This is the fixed half of a clamp that holds a filling needle; the other half is a hinged flap closed by a knob. Needles are changed by hand between products.

Coordinates come from the carriage: x right, y rearward, z up. The block mounts on a bracket face at x 23, which has M3 threads at y −7, z −7 and 9. The needle is 3 mm in diameter and stands upright at x 37, y 5.5. A 15 mm collar on it rests on top of the block at z 18 and so sets the needle's height. The flap turns on an upright 3 mm pin at x 43.5, y −29. The knob's M4 stud comes from the right at y −14.5, z 2.

Needle and tube weigh 0.2 kg, and the tube pulls with up to 5 N. The needle must not be scratched. Drips and daily wiping. Needed: 60 a year.

Acetal grips a polished needle without marking it, takes cleaning and mills easily, so the block is cut from black acetal with no finish.

The body reaches from the bracket to x 36.7, just short of the needle's axis. The seat is thus slightly less than half round, and the knob can close on the needle before the halves meet. The seat runs the full 32 mm of height and keeps the needle upright. The flat top carries the collar.

To hold 5 N at an assumed friction of 0.2 on two sides, the needle needs 12.5 N of squeeze. The knob sits 14.5 mm from the hinge and the needle 34.5 mm, so the knob must pull with 12.5 × 34.5 / 14.5 = 30 N. Fingers manage that on an M4 thread.

A lug, 15 mm high, carries the hinge pin in a 3.1 mm hole, so the pin turns freely. The two M3 heads are sunk 3.7 mm, clear of the flap.

The model, in FreeCAD:

```python
"""Needle block."""

import FreeCAD as App
import Part
from FreeCAD import Vector

RIGHT = Vector(1, 0, 0)
UP = Vector(0, 0, 1)
CLEARANCE = {2.5: 2.9, 3: 3.4, 4: 4.5, 5: 5.5}
COUNTERBORE = {3: 6, 4: 8, 5: 9.5}
LUG_W = 15
LUG_H = 8
HOLDER_X, HOLDER_Y, HOLDER_Z, HOLDER_SCREWS = (23, 36.7), (-33, 11), (-14, 18), [(-7, -7), (-7, 9)]
HOLDER_MID, HOLDER_KNOB_Y, HOLDER_PIN, HOLDER_SINK = sum(HOLDER_Z) / 2, -14.5, (43.5, -29), 3.7
NEEDLE = (37, 5.5)
NEEDLE_D = 3


def block(x, y, z):
    return Part.makeBox(x[1] - x[0], y[1] - y[0], z[1] - z[0], Vector(x[0], y[0], z[0]))


def hole(place, way, d, depth):
    """A cutter that starts at place, on the face which looks along way, and goes into the part."""
    return Part.makeCylinder(d / 2, depth, place, way * -1)


def counterbored(place, way, size, sink, depth):
    return [hole(place, way, CLEARANCE[size], depth), hole(place, way, COUNTERBORE[size], sink)]


HOLDER_LUG_Z = (HOLDER_MID - LUG_W / 2, HOLDER_MID + LUG_W / 2)
NEEDLE_SEAT = Vector(*NEEDLE, HOLDER_Z[1]), UP, NEEDLE_D, HOLDER_Z[1] - HOLDER_Z[0]

holder = block(HOLDER_X, HOLDER_Y, HOLDER_Z)
holder = holder.makeFillet(2, [e for e in holder.Edges if e.BoundBox.XLength > 1])
lug = block((HOLDER_X[1], HOLDER_PIN[0] + LUG_H / 2), (HOLDER_PIN[1] - LUG_H / 2, HOLDER_PIN[1] + LUG_H / 2), HOLDER_LUG_Z)
holder = holder.fuse(lug).removeSplitter()

cutters = [hole(*NEEDLE_SEAT)]
for y, z in HOLDER_SCREWS:
    cutters += counterbored(Vector(HOLDER_X[1], y, z), RIGHT, 3, HOLDER_SINK, HOLDER_X[1] - HOLDER_X[0])
cutters.append(hole(Vector(HOLDER_X[1], HOLDER_KNOB_Y, HOLDER_MID), RIGHT, 4, HOLDER_X[1] - HOLDER_X[0]))
cutters.append(hole(Vector(*HOLDER_PIN, HOLDER_LUG_Z[1]), UP, 3.1, LUG_W))
for cutter in cutters:
    holder = holder.cut(cutter)

result = holder.removeSplitter()
Part.show(result)
```
